- What it does: keeps the thin lower skin of a drone's wing in shape between two ribs, and ties it to the spar.
- Datum: the chord plane and the main spar's line, with x outboard from the centreline.
- Rib faces: x = 51 and x = 502.
- Wing: leading edge 177 mm ahead of the spar up to x = 105, then tapering to 120 at x = 505. Trailing edge 201 mm behind. Aerofoil 12.5% thick, 2.2% camber. Skins 0.6 mm thick, thinning to 0.45 mm round the nose, meet there in the chord plane.
- Main spar: Ø28, axis 5.5 mm above the chord plane. It must be held.
- Rear spar: Ø12, 95 mm behind and about 10 mm above the chord plane. It passes through freely.
- Cables pass in Ø22 ways, 33 mm ahead of the main spar and 40 mm behind it.
- A matching upper piece closes the wing.
- Pressure on the skin: 0.85 kPa.
- Yearly need: 60.

The pressure is slight, so the work is to back a large, thin skin with as little weight as possible. Rigid foam does that, and a router cuts it from both sides without a mould.

The piece parts from its upper neighbour level with the spar's axis, so it can be pushed up onto the spar from below. That level is 5.5 mm above the skins' seam, so the foam at the nose laps the seam and backs its glue line. The foam keeps 0.7 mm inside the wing's surface all round, so the glue fills 0.25 mm behind the thinner skin at the nose, and 0.1 mm elsewhere.

Inside, I leave a 2 mm lining on the skin and hollow out four cells. A 10 mm web, hollowed on top to the spar's radius, carries it, and 3 mm webs stand 62 mm ahead of it and 60 mm behind. The cells are open at both ends, which lets cables and rear spar pass. Their floors have 3 mm corner radii for the cutter. The foam ends 150 mm behind the spar, and the last 51 mm of skin is left to its own stiffness.

The model, in CadQuery:

```python
"""Lower port inner core."""

import math
import cadquery as cq

BOND = 0.1
PLY = 3
BOOM_X = 550
SPAR_LIFT = 5.5
SOCKET_HALF = 45
CENTRE_END = BOOM_X - SOCKET_HALF
PLANFORM = [(105, -177, 201), (CENTRE_END, -120, 201)]  # x, leading and trailing edge
WING_THICK, WING_CAMBER = 0.125, 0.022
SKIN = 0.6
SKIN_INSET = SKIN + BOND  # for all that is bonded inside the skins
EDGE = 2.4
ROOT_RIB_X, ROOT_RIB_T, SOCKET_RIB_X = 49, 2, CENTRE_END - PLY
CORE_WALL, CORE_WEB, CORE_SADDLE, CORE_R = 2, 3, 10, 3  # a core's lining, its webs, the web that seats the spar, and its corners
CORE_WEB_Y, CORE_END, CORE_START = (-62, 60), 150, 0.035  # the front cell is set out from this share of the chord
CORE_FLOOR = SKIN_INSET + CORE_WALL
MAIN_SPAR = (28, 1.4)


def steps(a, b, count):
    return [a + (b - a) * k / count for k in range(count + 1)]


def root(f, a, b):
    """Where f changes its sign between a and b."""
    rising = f(b) > f(a)
    for _ in range(24):
        m = (a + b) / 2
        a, b = (a, m) if (f(m) > 0) == rising else (m, b)
    return m


def foil_point(u, le, chord, thick, camber=0, inset=0):
    """u runs from the trailing edge below (-1) round the nose (0) to the trailing edge above (1)."""
    def outside(v):
        t = v * v
        half = 5 * thick * chord * (0.2969 * abs(v) - 0.126 * t - 0.3516 * t ** 2 + 0.2843 * t ** 3 - 0.1036 * t ** 4) + EDGE / 2 * t
        return le + chord * t, 4 * camber * chord * t * (1 - t) * (1.2 - 0.4 * t) + math.copysign(half, v)

    (y, z), (y0, z0), (y1, z1) = outside(u), outside(u - 1e-6), outside(u + 1e-6)
    step = math.hypot(y1 - y0, z1 - z0)
    return y + inset * (z1 - z0) / step, z - inset * (y1 - y0) / step


def foil_side(foil, side, inset, end, count=16):
    """Points from the nose to y = end."""
    last = root(lambda u: foil_point(u, *foil, inset)[0] - end, 0.1 * side, side)
    points = [foil_point(u, *foil, inset) for u in steps(0, last, count)]
    return points[:-1] + [(end, points[-1][1])]


def wing_foil(x):
    (x0, le0, te0), (x1, le1, te1) = PLANFORM
    t = (max(x, x0) - x0) / (x1 - x0)
    le, te = le0 + (le1 - le0) * t, te0 + (te1 - te0) * t
    return le, te - le, WING_THICK, WING_CAMBER


def foil_wire(x, inset):
    foil = wing_foil(x)
    end = foil[0] + foil[1] - 8 - 8 * inset
    points = foil_side(foil, -1, inset, end)[:0:-1] + foil_side(foil, 1, inset, end)
    return (
        cq.Workplane("YZ", origin=(x, 0, 0))
        .spline(points, parameters=steps(0, 1, len(points) - 1))
        .close()
        .val()
    )


def core_start(x):
    le, chord, *_ = wing_foil(x)
    return le + CORE_START * chord


def core_cells(x):
    """From and to, for each cell between the nose, the webs and the rear wall."""
    webs = sorted([(0, CORE_SADDLE), *((y, CORE_WEB) for y in CORE_WEB_Y)])
    walls = [core_start(x) + CORE_WEB, *(y + s * w / 2 for y, w in webs for s in (-1, 1)), CORE_END - CORE_WEB]
    return list(zip(walls[::2], walls[1::2]))


def cell_corners(foil, walls, radius):
    """Where on the aerofoil a round of this radius meets the floor, if it touches each wall."""
    return [root(lambda u: foil_point(u, *foil, CORE_FLOOR + radius)[0] - y, -0.05, -1) for y in (walls[0] + radius, walls[1] - radius)]


def cell_section(x, walls):
    foil = wing_foil(x)
    corners = cell_corners(foil, walls, CORE_R)
    floor = [foil_point(u, *foil, CORE_FLOOR) for u in steps(*corners, 8)]
    front, rear = [(y, foil_point(u, *foil, CORE_FLOOR + CORE_R)[1]) for y, u in zip(walls, corners)]
    return (
        cq.Workplane("YZ", origin=(x, 0, 0))
        .moveTo(walls[0], 30)
        .lineTo(*front)
        .tangentArcPoint(floor[0], relative=False)
        .spline(floor, parameters=steps(0, 1, len(floor) - 1))
        .tangentArcPoint(rear, relative=False)
        .lineTo(walls[1], 30)
        .close()
        .val()
    )


xs = (ROOT_RIB_X + ROOT_RIB_T + BOND, PLANFORM[0][0], SOCKET_RIB_X - BOND)
ends = (xs[0] - 1, xs[1], xs[2] + 1)
front_y = PLANFORM[0][1] - 1

half = cq.Workplane(obj=cq.Solid.makeLoft([foil_wire(x, SKIN_INSET) for x in xs], True))
half = half.intersect(
    cq.Workplane("XY", origin=(ends[0], front_y, SPAR_LIFT - BOND / 2 - 40))
    .box(ends[-1] - ends[0], CORE_END - front_y, 40, centered=False)
)
for k in range(len(CORE_WEB_Y) + 2):
    half = half.cut(cq.Workplane(obj=cq.Solid.makeLoft([cell_section(x, core_cells(x)[k]) for x in ends], True)))

# the main spar's seat
half = half.cut(
    cq.Workplane("YZ", origin=(0, 0, SPAR_LIFT))
    .circle(MAIN_SPAR[0] / 2 + BOND)
    .extrude(BOOM_X)
)

result = half
```
